One face of a rescue buoy has a recess, 197 x 221 mm and 16 mm deep, with an opening in its floor. This part closes the opening and cools the electronics behind it. Positions are from the recess's centre.
- M5 nuts in the floor, heads 1 mm proud, at (±85, ±97), (±89, ±33), (±29, ±101). They may sit 0.7 mm off.
- A gasket seals inside the ring of nuts; 1 m of water outside.
- Four speed controllers, two running at 55 A each, centred at (±26, −54) and (±26, −4), each held by M3 threads 20.5 mm above and below its centre.
- A circuit board on M3 threads at (±42, 18) and (±42, 72).
- An aerial outside at (0, 45), 11 mm high, M16 stud. It must stay below the hull's face.
- The buoy runs either way up: this face lies in the water, or up in air and spray.
- Sea water, sun, rough landings. 1,000 a year.

Heat has to pass from the controllers to the sea, so the cover is metal: aluminium 5052, which stands salt water, anodised and sealed.

Cooling at full power is still to be proved. At 21.6 V and 55 A a controller takes 1.2 kW; if it loses 2% of that, two give off 48 W. With this face up, dry and in still air (10 W/m²K), the plate's 0.042 m² would run about 110 K above the air, so it depends on spray and wind. With this face down, the recess can trap up to 12 mm of air under the plate. Before release, two controllers must run at 55 A in calm water, either way up, with their temperature logged; if they pass their limit, controllers that lose less at 55 A must take their place on the same threads. Half the loss also halves the plate's rise, to about 55 K.

The aerial limits the thickness. Of the 16 mm recess, 1 goes to the nut heads and 11 to the aerial, which leaves 4. Stock 3.04 mm sheet fits and keeps the aerial about 1 mm below the hull's face.

The outline is 194 x 218 mm with 10 mm corners, 1.5 mm clear at the recess's mouth. Twelve 6.6 mm holes let M5 screws find nuts that sit up to 0.8 mm off.

The twelve M3 threads inside must not become leaks. Each is a concealed-head stud pressed into a blind hole 4.4 mm wide and 1.9 deep, which leaves 1.1 mm of metal outside. The only hole inside the gasket is the aerial's, 16.2 mm, under its own seal.

A flat plate needs no tool: it is laser cut, and a mill adds the blind holes.

CAD program (FreeCAD, mm):

```python
"""Cooling plate. Closes the recess's opening, and gives the speed controllers' heat to the water, or to air and spray when it lies up.
x and y run from the recess's centre; the outer face lies on z = 0, and the studs' blind holes are in the inner one."""

import FreeCAD as App
import Part
from FreeCAD import Vector

SHEET = 3.04  # stock aluminium sheet
HATCH_WIDTH = 194
HATCH_HEIGHT = 218
HATCH_CORNER = 10
HATCH_SCREWS = [(u, v) for u in (-85, 85) for v in (-97, 97)]
PANEL_SCREWS = HATCH_SCREWS + [(i * u, j * v) for u, v in ((89, 33), (29, 101)) for i in (-1, 1) for j in (-1, 1)]
BLIND_STUD = 4.4
BLIND_STUD_DEPTH = 1.9
PANEL_SCREW_HOLE = 6.6  # takes up the scatter of the rivet nuts
ESC_AT = [(-26, -54), (-26, -4), (26, -54), (26, -4)]
ESC_EARS = 20.5
AERIAL_AT, PANEL_HOLE = (0, 45), 16.2
POWER_AT = (0, 45)
POWER_SCREWS = [(u, v) for u in (-42, 42) for v in (-27, 27)]
ESC_STUDS = [(u, v + side * ESC_EARS) for u, v in ESC_AT for side in (-1, 1)]
POWER_STUDS = [(POWER_AT[0] + u, POWER_AT[1] + v) for u, v in POWER_SCREWS]
PANEL_STUDS = ESC_STUDS + POWER_STUDS


def cylinders(z, places, diameter, height):
    return [Part.makeCylinder(diameter / 2, height, Vector(x, y, z)) for x, y in places]


plate = Part.makeBox(HATCH_WIDTH, HATCH_HEIGHT, SHEET, Vector(-HATCH_WIDTH / 2, -HATCH_HEIGHT / 2, 0))
plate = plate.makeFillet(HATCH_CORNER, [e for e in plate.Edges if e.BoundBox.ZLength > SHEET / 2])

holes = []
for places, diameter in ((PANEL_SCREWS, PANEL_SCREW_HOLE), ([AERIAL_AT], PANEL_HOLE)):
    holes += cylinders(-1, places, diameter, SHEET + 2)
holes += cylinders(SHEET - BLIND_STUD_DEPTH, PANEL_STUDS, BLIND_STUD, BLIND_STUD_DEPTH + 1)

result = plate.cut(Part.makeCompound(holes))
Part.show(result)
```
